Design the inboard side plate of a wheelchair's track frame. An outer plate stands parallel to it. Positions are (forward of the drive axis, above ground), in mm.

- Idler axles, 20 diameter: (384, 159), fixed; (-383, 164), sliding 12 back and 10 forward. Each presses with up to 2,000 N.
- Square tubes, 25.4, pass through at (-87, 228), (115, 228) and (-257, 247).
- The cross tube to the other track frame, 25.4 square, is welded on inboard at (250, 228).
- Floor plate, 8 thick, slotted to let mud fall through, underside at 193; 20 mm tabs at -150, -52, 48, 147 and 250.
- Rib tab, 4 thick, at 250, from 220 to 246 high.
- Saddle plate, top at 356, from -65 to 65.
- Tensioning rib, 10 thick, welded on from -344 to -334, 144 to 184 high; its two M10 screws hold the rear idler axle back against the track's pull.
- Tensioner: M10 at (158.8, 372.7), M6 at (140.3, 368.5).
- The outer plate's strap rests on top at 422, from 94 to 128.
- Sprockets at (0, 450) sweep an 89 radius.
- Mud must get out.
- 800 a year.

Everything in the track frame takes its place from this plate, so I want all its openings cut in one setting. Laser-cut S355, 4 mm thick, does that and needs no tooling.

At the front idler the axle bears on 20 × 4 = 80 mm², so 2,000 N gives 25 MPa. The front hole is 20.2 mm; the rear one is a slot of that width with 22 mm of travel. The track pulls the rear axle almost straight along its slot, so there the tensioning screws and their rib take the load, not the slot's edge. About 24 mm of steel remains below each.

Tube openings are 25.8 mm square and tab slots have 0.4 mm play, so these parts locate themselves for welding. The saddle plate, the tensioning rib and the cross tube only butt against the plate, and need a jig. The tensioner's holes are 11 and 6.6 mm.

The upper edge dips to 356 mm under the sprockets, 5 mm clear of their sweep. Ahead of them a horn rises to 422 mm to meet the strap.

One large window lets mud out and saves weight. It leaves a band 33 mm deep along the floor and 27 mm under the sprockets, and steps up to leave about 14 mm above the two middle tubes. Its sill stands 25 mm above the floor plate, so mud below it has to fall through the floor plate's slots. Three notches in the lower edge, which stay open for nearly 12 mm above the floor plate, let out only water and thin mud.

The part in CadQuery (millimetres):

```python
"""Inner plate."""

import math
import cadquery as cq


def sin(angle):
    return math.sin(math.radians(angle))


def cos(angle):
    return math.cos(math.radians(angle))


def ahead(point, angle, along, across=0):
    """The point that lies so far along a heading and so far to its left."""
    return (point[0] + along * cos(angle) - across * sin(angle), point[1] + along * sin(angle) + across * cos(angle))


TUBE = 25.4
TUBE_R = 3
PLATE = 4
HEAVY_PLATE = 8
SLOT_PLAY = 0.4  # round tabs and tubes that are welded into a plate
CLEAR = {4: 4.5, 5: 5.5, 6: 6.6, 8: 9, 10: 11, 12: 13.5}
ROLLER = (266, 348)
FRONT_IDLER, REAR_IDLER = (384, 159), (-383, 164)
BOGIE_PITCH = 200
SLEEVE_BORE = 20.2
FLOOR_Z = 193
FLOOR_TABS = (-150, -52, 48, 147, 250)
TAB = 20
NOTCHES, NOTCH_W, NOTCH_H = [-101 + k * BOGIE_PITCH for k in range(3)], 30, 19
SOCKET_Z, SOCKET_X, REAR_SOCKET = 228, (-87, 115), (-257, 247)
HORN_X = (89, 135)
HORN_TOP = 426
SADDLE_Z = 356
RIB_X = 250
RIB_TAB = (220, 246)
IDLER_LOBE, IDLER_SLOT = 34, (12, 10)  # the rear axle slides so far back and forward; right forward, the track goes on with 10 to spare
TENSIONER_L, TENSIONER_SLOPE = 110, -13
TENSIONER_WIND = 26
TENSIONER = ahead(ROLLER, TENSIONER_SLOPE, -TENSIONER_L)
TENSIONER_LOCK = 19
TENSIONER_TURN = TENSIONER_SLOPE + TENSIONER_WIND  # of its housing, which a second screw locks
LOCK_SCREW = ahead(TENSIONER, TENSIONER_TURN, -TENSIONER_LOCK)


def outline(points):
    """A closed wire through corners (x, y) or (x, y, radius)."""
    marks = []
    for k, p in enumerate(points):
        here, r = cq.Vector(*p[:2]), p[2] if len(p) > 2 else 0
        a, b = ((cq.Vector(*points[(k + step) % len(points)][:2]) - here).normalized() for step in (-1, 1))
        half = a.getAngle(b) / 2
        reach = r / math.tan(half)
        marks.append((here + a * reach, here + (a + b).normalized() * (r / math.sin(half) - r) if r else None, here + b * reach))
    last = marks[-1][2]
    wire = cq.Workplane("XY").moveTo(last.x, last.y)
    for start, middle, end in marks:
        if (start - last).Length > 1e-6:
            wire = wire.lineTo(start.x, start.y)
        if middle is not None:
            wire = wire.threePointArc((middle.x, middle.y), (end.x, end.y))
        last = end
    return wire.close()


def side_plate_edge(horn):
    """The A-shaped edge of both side plates; horn: the corners between the sprocket's cut-out and the front slope."""
    rx, rz = REAR_IDLER
    fx, fz = FRONT_IDLER
    back = rx - IDLER_SLOT[0] - IDLER_LOBE
    return [(back, rz - IDLER_LOBE, 30), (back, rz + IDLER_LOBE, 30), (-312, rz + IDLER_LOBE, 15), (-274, 232, 6), (-274, 268, 5), (-235, 268, 8), (-94, 394, 5), (-68, SADDLE_Z, 15),
            (HORN_X[0], SADDLE_Z, 20), *horn, (fx + IDLER_LOBE, 182, 25), (fx + IDLER_LOBE, fz - IDLER_LOBE, 30), (366, fz - IDLER_LOBE, 25), (338, FLOOR_Z, 4),
            (-228, FLOOR_Z, 10), (-262, 160, 20), (-282, rz - IDLER_LOBE, 20)]


def side_plate_cuts(plate):
    """What both side plates have: sockets, notches, tab slots and the idlers' holes."""
    sockets = (
        cq.Workplane("XY")
        .pushPoints([REAR_SOCKET, *[(x, SOCKET_Z) for x in SOCKET_X]])
        .rect(TUBE + SLOT_PLAY, TUBE + SLOT_PLAY)
        .extrude(PLATE)
        .edges("|Z")
        .fillet(TUBE_R)
    )
    plate = plate.cut(sockets)
    for x in NOTCHES:
        plate = plate.cut(outline([(x - NOTCH_W / 2, FLOOR_Z), (x, FLOOR_Z + NOTCH_H + 2, 2), (x + NOTCH_W / 2, FLOOR_Z)]).extrude(PLATE))
    return (
        plate
        .pushPoints([(x, FLOOR_Z) for x in FLOOR_TABS])
        .rect(TAB + SLOT_PLAY, 2 * HEAVY_PLATE)
        .cutBlind(PLATE)
        .pushPoints([(RIB_X, sum(RIB_TAB) / 2)])
        .rect(PLATE + SLOT_PLAY, RIB_TAB[1] - RIB_TAB[0] + SLOT_PLAY)
        .cutBlind(PLATE)
        .pushPoints([FRONT_IDLER])
        .circle(SLEEVE_BORE / 2)
        .cutBlind(PLATE)
        .pushPoints([(REAR_IDLER[0] + (IDLER_SLOT[1] - IDLER_SLOT[0]) / 2, REAR_IDLER[1])])
        .slot2D(sum(IDLER_SLOT) + SLEEVE_BORE, SLEEVE_BORE)
        .cutBlind(PLATE)
    )


def inner_plate():
    x, z = TENSIONER
    top = HORN_TOP - PLATE
    plate = outline(side_plate_edge([(HORN_X[0], top, 3), (HORN_X[1] - 4, top, 3), (HORN_X[1] - 4, z + 30, 3), (x + 34, z + 30, 30), (x + 34, 316, 25)])).extrude(PLATE)
    plate = side_plate_cuts(plate)
    window = outline([(-228, 226, 16), (-128, 226, 10), (-100, 255, 8), (-68, 255, 8), (-39, 226, 10), (71, 226, 10), (100, 255, 8), (130, 255, 8), (176, 212, 16),
                      (190, 268, 14), (98, 329, 30), (-115, 329, 30)]).extrude(PLATE)
    plate = plate.cut(window)
    for at, d in ((TENSIONER, 10), (LOCK_SCREW, 6)):
        plate = plate.pushPoints([at]).circle(CLEAR[d] / 2).cutBlind(PLATE)
    return plate


result = inner_plate()
```
